Four leg drives per robot, 800 a year, each need a rear wall. It centres the rotor's rear bearing, and holds and cools a driver board of 20 A.

From the motor axis and the housing's rear face, with angles anticlockwise as seen from the front: the housing is 124 mm outside, 112 mm in the bore. It has M3 threads at radius 59: at 90, 210 and 330 degrees for this piece, and at 45, 135, 225 and 315 for an outer cover that must come off alone.

In front: bearing 6 x 13 x 5 from 1.5 to 6.5 mm, sliding on a wave washer that needs 0.5 mm; rotor rim to radius 40.5, ending at 2.5 mm; winding, radii 44 to 53, ending at 0.5 mm; stator core, out to the housing's bore, ending at 3.5 mm.

Behind: encoder gears up to 14 mm across, from 0.6 to 2.5 mm, on the axis and 13 mm out at 90 degrees, the latter in a 2 x 5 x 2.5 bearing; the 68 mm board at 4.5 mm, with M2.5 screws at radius 30.5, at 60, 115, 245 and 300 degrees, and pins under it within 17 mm of its 0-180 degree line; 3.2 mm phase leads at radius 44, at 0 and ±16 degrees.

The winding comes within 0.5 mm of the housing's face, so the wall behind it can have nothing in front of that face. I keep it flush from radius 22 to 54.5, as a 2 mm web that is thicker only under the board's ledge, with a 3 mm high spigot ring at the edge to centre it in the bore. The middle is thicker too, where the two bearings need depth.

I turn it from 6061, so the spigot and the 13.014 mm bearing seat run true to each other and the board's heat flows out to the housing. The gears lie in a pocket milled from behind.

The board rests on a ledge 2.5 mm high, between radii 28.5 and 34.5, which also gives its M2.5 screws 4.5 mm of thread. A 35 mm wide gap across the ledge clears the pins under the board.

Seven 3.2 mm holes take the screws. Three hold the shield alone, so the cover's four can come out without loosening the rotor. The phase leads have 4.5 mm holes.

The part in CadQuery (millimetres):

```python
"""Large end shield. z = 0 lies on the housing's rear face, and z points forward, into the motor."""

import math
import cadquery as cq

PLAY, TIGHT, LEAD = 0.04, 0.02, 0.5  # a pilot's clearance, twice the interference of the encoder wheel's bearing in its hole, a lead-in chamfer
ROTOR_BEARING = (6, 13, 5)
WHEEL_BEARING = (2, 5, 2.5)
BEARING_FIT = 0.014  # here the clearance of the rotor's bearing in its sliding seat
SLIDING_SEAT = (ROTOR_BEARING[1] + BEARING_FIT) / 2
SHIELD_FLANGE, SHIELD_SPIGOT, REAR_BEARING, LEDGE, LEDGE_GAP = 2, 3, 1.5, 2.5, 35
ENCODER_MODULE = 0.4
PINION_TEETH = 32
WHEEL_TEETH = 33
ENCODER_GEARS = (-2.5, -0.6)

od, stator = 124, 112
shield_boss, shield_floor = 22, 0
board_d, ledge_d = 68, 57
board_screw, board_r, board_angles = 2.5, 30.5, (60, 115, 245, 300)
cover_screw, cover_angles, shield_angles = 3, range(45, 360, 90), (90, 210, 330)
phase_r, phase_angles, phase_hole = 44, (-16, 0, 16), 4.5


def polar(r, angle):
    return r * math.cos(math.radians(angle)), r * math.sin(math.radians(angle))


def ring_of(r, angles):
    return [polar(r, a) for a in angles]


def shield_blank():
    """z = 0 lies on the housing. The rear bearing slides in its seat, on a wave washer."""
    seat, top, spigot, face, ledge = SLIDING_SEAT, REAR_BEARING + ROTOR_BEARING[2], (stator - PLAY) / 2, -SHIELD_FLANGE, (board_d + 1) / 2
    return (
        cq.Workplane("XZ")
        .polyline([
            (4.5, face),
            (4.5, REAR_BEARING - 0.5),
            (seat, REAR_BEARING - 0.5),
            (seat, top - LEAD),
            (seat + LEAD, top),
            (seat + 2, top),
            (seat + 2, SHIELD_SPIGOT),
            (spigot - 0.3, SHIELD_SPIGOT),
            (spigot, SHIELD_SPIGOT - 0.3),
            (spigot, 0),
            (od / 2 - 0.1, 0),
            (od / 2 - 0.1, face),
            (ledge, face),
            (ledge, face - LEDGE + 0.3),
            (ledge - 0.3, face - LEDGE),
            (ledge_d / 2, face - LEDGE),
            (ledge_d / 2, face),
        ])
        .close()
        .revolve(360, (0, 0, 0), (0, 1, 0))
    )


top = -SHIELD_FLANGE - LEDGE
wheel_y = ENCODER_MODULE * (PINION_TEETH + WHEEL_TEETH) / 2
room = ENCODER_MODULE * (WHEEL_TEETH / 2 + 1) + 0.5
rim_r = (od + stator) / 4
wheel_hole = WHEEL_BEARING[1] - TIGHT / 2

hollow = (
    cq.Workplane("XY", origin=(0, 0, shield_floor))
    .circle((stator - 3) / 2)
    .circle(shield_boss)
    .extrude(SHIELD_SPIGOT - shield_floor)
)
gear_pocket = (
    cq.Workplane("XY", origin=(0, wheel_y / 2, top))
    .slot2D(wheel_y + 2 * room, 2 * room, 90)
    .extrude(ENCODER_GEARS[1] + 0.3 - top)
)
# room for the sockets' pins and the gate drivers
ledge_gap = cq.Workplane("XY", origin=(0, 0, top)).box(2 * od, LEDGE_GAP, LEDGE, centered=(True, True, False))

result = (
    shield_blank()
    .cut(hollow)
    .cut(gear_pocket)
    .copyWorkplane(cq.Workplane("XY", origin=(0, 0, SHIELD_SPIGOT)))
    .pushPoints([(0, wheel_y)])
    .cskHole(wheel_hole, wheel_hole + 2 * 0.2, 90)
    .copyWorkplane(cq.Workplane("XY", origin=(0, 0, shield_floor)))
    .pushPoints(ring_of(rim_r, [*cover_angles, *shield_angles]))
    .hole(cover_screw + 0.2)
    .copyWorkplane(cq.Workplane("XY", origin=(0, 0, shield_floor)))
    .pushPoints(ring_of(board_r, board_angles))
    .hole(board_screw)
    .copyWorkplane(cq.Workplane("XY", origin=(0, 0, shield_floor)))
    .pushPoints(ring_of(phase_r, phase_angles))
    .hole(phase_hole)
    .cut(ledge_gap)
)
```
